Trim for a mower's nose: one band, matching the silver shell above it, that wraps the bumper from flank to flank and moves with it. We need 60,000 a year.

Use the ground under the rear axle as datum. At 78 mm height the bumper's skin is 418 mm wide at the flanks, and its front lies 528 mm ahead. The front corners have a radius of 79 mm, followed by a long curve of 187 mm radius. The skin leans inward by 5° as it rises. Round the nose its upright part ends at about 120 mm; at the flanks it rises to about 157 mm, 256 mm ahead.

The fixed body's edge slopes down behind the band, from 171 mm height at 262 mm ahead to 67 mm height at 150 mm ahead. The bumper moves 7 mm back and 4 mm sideways and must never touch it. Knocks, sun and hosing are normal.

The band is knocked and stands in the sun, so it is ASA, painted silver. It is a separate moulding, which keeps the paint off the bumper and needs no masking.

Its wall is 2.8 mm thick and follows the bumper's skin. Foam tape holds it, with no clips to break. The tape is 0.8 mm thick, to even out two mouldings of this size, so the band's inner face stands 0.8 mm off the bumper's skin. A close fit with a gap of 0.05 mm would leave the tape 0.75 mm short of room. Round the nose it runs from 78 to 119 mm height and ends just below the bumper's shoulder. Towards the flanks it rises to about 155 mm.

The rear ends slope down like the body's edge and stay 10 to 14 mm ahead of it. After 7 mm of stroke at least 3 mm is left.

The flanks carry slanting grooves, 2.6 mm wide at a pitch of 5.2 mm. They are 0.9 mm deep and leave 1.9 mm of wall. They face sideways, across the mould's opening, so a slide on each side forms them. The 5° lean lets the rest of the wall leave the mould freely.

The part in CadQuery (millimetres):

```python
"""Band."""

import math
import cadquery as cq

BAND_PLAN = [(0, -535, 1000), (137, -523, 82), (201, -415, 190), (210, -290, 1200), (212, -150, 1)]
BAND_Z = 78
BAND_TOP = 119
BAND_T = 2.8
BAND_OUT = 0.75  # the outer face lies this far outside the plan and the inner one BAND_T further in, which leaves 0.8 to the bumper's skin for the tape
BAND_LEAN = 5
BUMPER_Z = 66
CHEEK = [(-338, BAND_TOP, 25), (-256, 156, 3), (-189, 90, 3), (-222, BAND_Z, 6)]  # y, z, radius


def tan(degrees):
    return math.tan(math.radians(degrees))


def both(half):
    """A left half and its mirror image, as one outline."""
    return [*half, *((-x, *rest) for x, *rest in reversed(half) if x)]


def outline(corners, workplane, inset=0):
    """A closed wire through corners (u, v, radius), moved to its left by inset."""
    points = [cq.Vector(c[0], c[1], 0) for c in corners]
    for k, (point, corner) in enumerate(zip(points, corners)):
        a = (point - points[k - 1]).normalized()
        b = (points[(k + 1) % len(points)] - point).normalized()
        turn = math.atan2(a.cross(b).z, a.dot(b))
        point = point + cq.Vector(-a.y - b.y, a.x + b.x, 0) * (inset / (1 + a.dot(b)))
        r = max(corner[2] - inset, 0.25) if len(corner) > 2 else 0
        reach = r * math.tan(abs(turn) / 2)
        start = point - a * reach
        workplane = workplane.lineTo(start.x, start.y) if k else workplane.moveTo(start.x, start.y)
        if r:
            middle = point + (b - a).normalized() * (r * (1 / math.cos(turn / 2) - 1))
            end = point + b * reach
            workplane = workplane.threePointArc((middle.x, middle.y), (end.x, end.y))
    return workplane.close()


def band_body(depth):
    """The plan, moved inward by depth at BAND_Z and leaning in towards the top."""
    wires = [
        outline(both(BAND_PLAN), cq.Workplane("XY", origin=(0, 0, z)), depth + (z - BAND_Z) * tan(BAND_LEAN)).val()
        for z in (BUMPER_Z - 6, 165)
    ]
    return cq.Workplane(obj=cq.Solid.makeLoft(wires, True))


# side outlines (y, z) are carried right across the mower
side = cq.Workplane("YZ", origin=(-300, 0, 0))
band_side = outline([(-560, BAND_TOP), *CHEEK, (-560, BAND_Z)], side).extrude(600)

# grooves parallel to the cheek's upper slope
(y0, z0, _), (y1, z1, _) = CHEEK[:2]
slope = cq.Plane(origin=(-300, y0, z0), xDir=(0, y1 - y0, z1 - z0), normal=(1, 0, 0))
grooves = (
    cq.Workplane(slope)
    .pushPoints([(20, -(7 + 5.2 * k + 2.6 / 2)) for k in range(15)])
    .rect(280, 2.6)
    .extrude(600)
)
ribbed = grooves.intersect(
    side.polyline([
        (-392, BAND_Z + 3),
        (-392, 150),
        (y1 - 3, z1 - 4),
        (CHEEK[2][0] - 7, CHEEK[2][1] + 1),
        (CHEEK[3][0], BAND_Z + 3),
    ])
    .close()
    .extrude(600)
)

band = (
    band_body(-BAND_OUT)
    .intersect(band_side)
    .cut(band_body(BAND_T - BAND_OUT))
    .cut(ribbed.cut(band_body(0.9 - BAND_OUT)))
)

result = band
```
